- Keeps a brake collar square on its seat, by passing a clamping force from a ring gear to the collar's foot.
- Datum: the foot's upper face, z = 0. The foot is 37 mm across.
- Ring gear: rear face at z = 19.5, with tooth tips at radius 16.6 and roots at 18.4. Three notches, 27.7 degrees wide, interrupt this face.
- Inside: brake dogs turn at up to radius 16.1.
- Outside: a housing bore, at least 37.8 mm across.
- Clamping force: about 38 N along the axis.
- The brake tips the collar with about 0.6 Nm, so both ends must bear evenly.
- Grease, and heat from the brake, which may pass 100 °C.
- 60,000 a year.

Squareness is the whole task. A plain steel ring does it, and steel doesn't creep under a lasting load beside a hot brake as a moulded ring might.

I saw it from drawn tube, 37 mm outside with a 1 mm wall. It clears the dogs by 1.4 mm and the housing by 0.4, and it lands on the ends of the ring gear's teeth, between the notches. The stress is only 38/(π × 36 × 1) = 0.3 MPa, so the wall could be thinner but would be harder to grind.

Each blank is sawn long and tumbled, then both ends are ground parallel to 19.5 mm. With the force acting near the 36 mm mean diameter, the clamp can resist up to about 38 × 0.036 = 1.4 Nm, twice the tipping moment.

The part in CadQuery (millimetres):

```python
"""Brake spacer. The shoulder over the collar's foot. The ring gear bears on it, so the clamping force keeps the collar down and square."""

import cadquery as cq

TUBE_L = 460
BUSH_Z = TUBE_L - 14
WIDTH2 = 12
GAP = 0.25
CARRIER2_T = 6
CARRIER3_T = 10.25
DISC_T = 3.75
RING_DOG_L = 5
CARRIER3_Z = BUSH_Z - GAP - CARRIER3_T
PLANET3_Z = CARRIER3_Z - GAP - WIDTH2
CARRIER2_Z = PLANET3_Z - GAP - CARRIER2_T
PLANET2_Z = CARRIER2_Z - GAP - WIDTH2
DRIVEN_Z = PLANET2_Z - GAP - DISC_T
DRIVER_Z = DRIVEN_Z - GAP - DISC_T
ANNULUS_Z = PLANET2_Z - GAP - RING_DOG_L
DRUM_L = 14
DOG_LAP = 2.5
FOOT_D = 37
FOOT_T = 4
DRUM_Z = DRIVER_Z - GAP - DRUM_L
FOOT_Z = DRUM_Z - DOG_LAP - FOOT_T
SPACER_D, SPACER_WALL, SPACER_L = FOOT_D, 1, ANNULUS_Z - FOOT_Z - FOOT_T

d = SPACER_D
bore = SPACER_D - 2 * SPACER_WALL
length = SPACER_L

result = cq.Workplane("XY").circle(d / 2).circle(bore / 2).extrude(length)
```
